This is the flexing wall of a DN100 vacuum line: vacuum inside, air outside, 600 a year.

Each end is held in a rigid cuff. From mid-length, the cuffs' mouths are at 36.25 mm either way, with edges rounded to 0.5 mm. Their throats are 104.2 mm across as far as 39.5 mm, then widen to 104.6 mm at 40.5 mm, where your part ends and is sealed. It has to enter the throats freely and can be pressed out against them afterwards.

It must shorten by 8 mm, lengthen by 5 mm or bend by 4 degrees, one at a time, 5,000 times. Shortening it fully by hand, without vacuum, may take 250 N. Keep 100 mm clear inside. The finished unit is laid on its 130 mm flange rims, and this wall mustn't touch the bench. Gases are dry air, nitrogen and argon. Our forming dies leave crowns and gaps about equally wide.

Stiffness and room settle the folds. They stand outwards from 104 mm, leaving 103.6 mm inside, to 128 mm, which clears the bench by 1 mm. With 0.2 mm foil and nine folds 12 mm high, the rate is about 1.7 × 115.8 × 195,000 × 0.2³ / (9 × 12³) = 20 N/mm, so 8 mm takes 160 N. Foil of 0.3 mm would need 3.4 times that.

At 7 mm pitch the crowns are 3.7 mm wide and the gaps 3.3 mm. Full shortening closes each by about 0.9 mm, so they never touch. Fatigue life is to be tested.

I use 316L for its resistance to pitting in so thin a wall. The foil is seam welded into a tube and hydroformed, and left cold-worked for its higher yield. A plain neck 9 mm long stays at each end. It is drawn as fitted: rolled out to 104.2 mm in the throat and flared to 104.6 mm at its edge.

The part in FreeCAD (millimetres):

```python
"""Bellows. U-shaped convolutions between two necks, which are plain until they are expanded into the cuffs.

The axis is z, and mid-length is at z = 35.
"""

import math

import FreeCAD as App
import Part
from FreeCAD import Vector

LENGTH = 130  # of the finished unit, between its end faces
SEAT_Z = 7.5  # from the unit's end face to the seat of the cuff
FOLDS, PITCH = 9, 7
CREST_D, NECK_D = 128, 104
CROWN_W = 3.7
FOIL = 0.2  # one ply, left cold-worked, with one lengthwise seam that is not drawn
NECK_L = 9  # plain tube beyond each end fold, as trimmed; its end lies in the cuff
BELLOWS_L = FOLDS * PITCH + 2 * NECK_L
FOLDS_Z = PITCH / 2  # where the first fold begins
NECK_PLAY = 0.2
CUFF_BORE = 104.6
SPAN = 72.5  # between the lips of the cuffs
CUFF_L = (LENGTH - SPAN) / 2 - SEAT_Z  # from its seat to the face of the lip
THROAT_D, MOUTH_R = NECK_D + NECK_PLAY, 0.5  # takes the neck, and bears it on a round edge
CONE_L = 1  # from throat to bore: the foil's end is rolled out onto this cone
WELD_Z = (LENGTH - BELLOWS_L) / 2 - SEAT_Z  # from the seat to the foil's edge, at the cone's wide end
expanded = True

crown_r = CROWN_W / 2
root_r = PITCH / 2 - crown_r
crown_x, root_x = CREST_D / 2 - crown_r, NECK_D / 2 + root_r
edge_z = FOLDS_Z - NECK_L
mouth_z = edge_z + CUFF_L - WELD_Z
rolled = [(CUFF_BORE / 2, edge_z), (THROAT_D / 2, edge_z + CONE_L), (THROAT_D / 2, mouth_z - MOUTH_R), (NECK_D / 2, mouth_z)]


def offset(points, amount):
    """The line through the points, moved to its left, with sharp corners and square ends."""
    normals = [Vector(a.z - b.z, 0, b.x - a.x).normalize() for a, b in zip(points, points[1:])]
    sides = zip([normals[0]] + normals, normals + [normals[-1]])
    return [p + (m + n) * (amount / (1 + m.dot(n))) for p, (m, n) in zip(points, sides)]


def mirrored(points):
    """The points of the lower neck, carried over to the upper one."""
    return [Vector(p.x, 0, 2 * edge_z + BELLOWS_L - p.z) for p in points]


def arc(x, z, r, start, end):
    angles = [math.radians(a) for a in (start, (start + end) / 2, end)]
    return Part.Arc(*[Vector(x + r * math.cos(a), 0, z + r * math.sin(a)) for a in angles]).toShape()


def skin(neck, root, crown):
    """The edges of one skin of the foil, from the bottom up, with the radii of its roots and crowns."""
    edges = Part.makePolygon(neck).Edges
    for fold in range(FOLDS + 1):  # a half root at either end, whole ones between the folds
        z = FOLDS_Z + fold * PITCH
        edges.append(arc(root_x, z, root, 270 if fold > 0 else 180, 90 if fold < FOLDS else 180))
        if fold < FOLDS:
            rise_z, fall_z = z + root, z + PITCH - root
            edges.append(Part.makeLine(Vector(root_x, 0, rise_z), Vector(crown_x, 0, rise_z)))
            edges.append(arc(crown_x, z + PITCH / 2, crown, -90, 90))
            edges.append(Part.makeLine(Vector(crown_x, 0, fall_z), Vector(root_x, 0, fall_z)))
    return edges + Part.makePolygon(mirrored(neck)[::-1]).Edges


neck = [Vector(x, 0, z) for x, z in (rolled if expanded else [(NECK_D / 2, edge_z)]) + [(NECK_D / 2, FOLDS_Z)]]
inner_neck = offset(neck, FOIL)
edges = skin(neck, root_r, crown_r)  # the outer skin
edges.append(Part.makeLine(mirrored(neck)[0], mirrored(inner_neck)[0]))
edges += skin(inner_neck, root_r + FOIL, crown_r - FOIL)[::-1]
edges.append(Part.makeLine(inner_neck[0], neck[0]))

profile = Part.Face(Part.Wire(edges))
result = profile.revolve(Vector(0, 0, 0), Vector(0, 0, 1), 360)
Part.show(result)
```
